Three of these walls join the base and top plates of a small indoor robot, and each carries a wheel's gearmotor. That makes 150,000 a year.

The plates lie 71 mm apart, face to face, and are 3 mm thick. For each wall both have two slots, 17.8 x 3.3 mm, with centres 29 mm apart. The builder must be able to free the wall by hand.

The wheel's axis is 16 mm above the base plate, midway between the slots. A turning adapter 9.4 mm across passes through the wall there. The motor lies flat on the inner face, 22.4 mm wide, with its can upward. Measured up from the axis, it has a 4 mm nub at 11, two holes for 2.9 mm screws at 20.5 (8.75 to each side), and a hook 5 wide x 2.2 high at 31. Nub and hook stand 1.5 mm proud.

The wheel load is up to 4.4 N, 42.5 mm out from the motor's face. Rollers sweep to within 8.3 mm of that face.

The slots call for a 3 mm sheet, and nothing here leaves the plane, so the wall is laser-cut plywood, painted black.

The wheel's overhang gives 4.4 x 42.5 = 187 N mm. At the axle hole the 59 mm width is down to 48.4 mm, and the stress there is 187/(48.4 x 3²/6) = 2.6 MPa, which plywood carries easily.

Two tabs, 17.5 mm wide, go through each plate. Beyond the plate each tab narrows to 14.5 mm for 1.8 mm and ends in a 1.6 mm cap. An O-ring, 9 x 2 mm, stretched into that neck holds the wall's shoulder against the plate and rolls off by hand.

The axle hole is 10.6 mm, 0.6 mm clear round the adapter. A 4.4 mm hole for the nub and a 6 x 3 mm slot for the hook locate the motor, so the two screws in 3.4 mm holes only have to clamp it.

The part in FreeCAD (millimetres):

```python
"""Motor wall, drawn lying flat: +y is up, y = 0 is the base plate's upper face, and the motor lies against z = 0."""

import FreeCAD as App
import Part
from FreeCAD import Vector

PLY = 3
TAB, TAB_NECK, TAB_CAP, TAB_PITCH = 17.5, 14.5, 1.6, 29
RING_CORD = 1.8
M3_CLEAR = 3.4
BASE_Z = 16
SHORT_SPACER = 25
LONG_SPACER = 43
BASE_TOP = BASE_Z + PLY
DECK_Z = BASE_TOP + SHORT_SPACER
DECK_TOP = DECK_Z + PLY
TOP_Z = DECK_TOP + LONG_SPACER
WALL_W = 59
MOTOR_SCREWS = [(20.5, -8.75), (20.5, 8.75)]
MOTOR_NUB = 11
MOTOR_HOOK = 31
WHEEL_R = 35
ADAPTER_D = 9.4


def both(*points):
    return [(s * x, y) for x, y in points for s in (-1, 1)]


def ring_tab():
    """A tab that passes one plate toward +y and is necked for its rubber ring."""
    x, neck = TAB / 2, TAB_NECK / 2
    arc_x = neck + RING_CORD / 2
    mid, cap = PLY + RING_CORD / 2, PLY + RING_CORD
    top = cap + TAB_CAP
    root = Part.makePolygon([
        Vector(-arc_x, PLY, 0), Vector(-x, PLY, 0), Vector(-x, 0, 0),
        Vector(x, 0, 0), Vector(x, PLY, 0), Vector(arc_x, PLY, 0),
    ])
    right = Part.Arc(Vector(arc_x, PLY, 0), Vector(neck, mid, 0), Vector(arc_x, cap, 0)).toShape()
    head = Part.makePolygon([
        Vector(arc_x, cap, 0), Vector(x, cap, 0), Vector(x, top, 0),
        Vector(-x, top, 0), Vector(-x, cap, 0), Vector(-arc_x, cap, 0),
    ])
    left = Part.Arc(Vector(-arc_x, cap, 0), Vector(-neck, mid, 0), Vector(-arc_x, PLY, 0)).toShape()
    outline = Part.Wire(root.Edges + [right] + head.Edges + [left])
    return Part.Face(outline).extrude(Vector(0, 0, PLY))


high, axle = TOP_Z - BASE_TOP, WHEEL_R - BASE_TOP
wall = Part.makeBox(WALL_W, high, PLY, Vector(-WALL_W / 2, 0, 0))

upper_tab = ring_tab()
lower_tab = upper_tab.rotated(Vector(0, 0, 0), Vector(0, 0, 1), 180)
tabs = [upper_tab.translated(Vector(x, y, 0)) for x, y in both((TAB_PITCH / 2, high))]
tabs += [lower_tab.translated(Vector(x, y, 0)) for x, y in both((TAB_PITCH / 2, 0))]
wall = wall.multiFuse(tabs).removeSplitter()

holes = [Part.makeCylinder(ADAPTER_D / 2 + 0.6, PLY, Vector(0, axle, 0))]
holes += [Part.makeCylinder(M3_CLEAR / 2, PLY, Vector(y, axle + x, 0)) for x, y in MOTOR_SCREWS]
holes.append(Part.makeCylinder(2.2, PLY, Vector(0, axle + MOTOR_NUB, 0)))  # for the motor's locating nub
holes.append(Part.makeBox(6, 3, PLY, Vector(-3, axle + MOTOR_HOOK - 1.5, 0)))
wall = wall.cut(holes)

result = wall
Part.show(result)
```
